A cuvette must stand in the same place every time a spectrophotometer reads it. Design the spring that presses it against one wall of its holder.

Datum: the holder's underside and its pocket's centre; the spring is on the -y side.
- **Holder:** aluminium, 24 mm square, 36 mm high, with a 12.85 mm square pocket. The -y wall has a recess 8 mm wide and 2.5 mm deep over its full height. Outside, an M2 thread enters that wall 30 mm up.
- **Cuvette:** quartz, 12.5 mm square. It goes in from above, and its underside rests 1 mm up.
- **Light:** crosses along x, 21 mm up.

Putting the cuvette in or pulling it out must take less than 5 N, and no edge may catch the glass on the way. The spring is washed with its holder in water and ethanol. Annual quantity 2,000.

The cuvette has 0.35 mm of play, and the spring has to take it up gently. A strip of stainless spring steel, 7 mm wide and 0.4 thick, is laser-cut and bent. It hooks over the rim, with one M2 screw outside.

Its knee stands 0.6 mm into the cuvette's space. Because the hook bends too, the strip acts like a 17.6 mm cantilever: 3 x 193,000 x 0.037 x 0.6 / 17.6³ = 2.4 N. At a friction of 0.3, pushing the cuvette in takes about 1.8 N. Strip 0.6 mm thick would be 3.4 times as stiff and need about 6 N, over the limit.

The inner leg starts about 1 mm clear of the cuvette and slopes in over 12 mm, so the glass meets a ramp. Below the knee the tail turns back 1.1 mm, and its end can't catch the cuvette on the way out. Inside bend radii of 1.6 mm, four times the thickness, keep the hard strip from cracking.

The part in CadQuery (millimetres):

```python
"""Cell spring. Hooks over the holder's rim; its knee presses the cuvette on the opposite wall."""

import cadquery as cq

CUVETTE = 12.5
POCKET = 12.85
CELL_W = 24
CELL_H = 36
LEAF_T = 0.4
LEAF_W = 7
LEAF_SCREW = 6
Z = cq.Vector(0, 0, 1)

out, top = -CELL_W / 2 - LEAF_T / 2, CELL_H + 4.5 * LEAF_T
knee = POCKET / 2 - CUVETTE + 0.6 - LEAF_T / 2
radius = 4 * LEAF_T

# Centre line of the leaf in YZ; every bend turns the same way
points = [
    cq.Vector(y, z)
    for y, z in [
        (out, CELL_H - LEAF_SCREW - 4),
        (out, top),
        (out + 4.8, top),
        (knee, top - 12),
        (knee - 1.1, top - 16),
    ]
]
legs = [(b - a).normalized() for a, b in zip(points, points[1:])]
offsets = [
    Z.cross(u + v) * (LEAF_T / 2 / (1 + u.dot(v)))
    for u, v in zip(legs[:1] + legs, legs + legs[-1:])
]
outer = [((p + o).x, (p + o).y) for p, o in zip(points, offsets)]
inner = [((p - o).x, (p - o).y) for p, o in zip(points, offsets)]

spring = (
    cq.Workplane("YZ", origin=(-LEAF_W / 2, 0, 0))
    .polyline(inner + outer[::-1])
    .close()
    .extrude(LEAF_W)
)

# Inside of the bends first, so that the sheet is never cut through
for side, r in ((inner, radius), (outer, radius + LEAF_T)):
    for y, z in side[1:-1]:
        spring = spring.edges(cq.selectors.NearestToPointSelector((0, y, z))).fillet(r)

screw_hole = (
    cq.Workplane("XZ", origin=(0, out - 1, 0))
    .moveTo(0, CELL_H - LEAF_SCREW)
    .circle(2.4 / 2)
    .extrude(-2)
)

result = spring.cut(screw_hole)
```
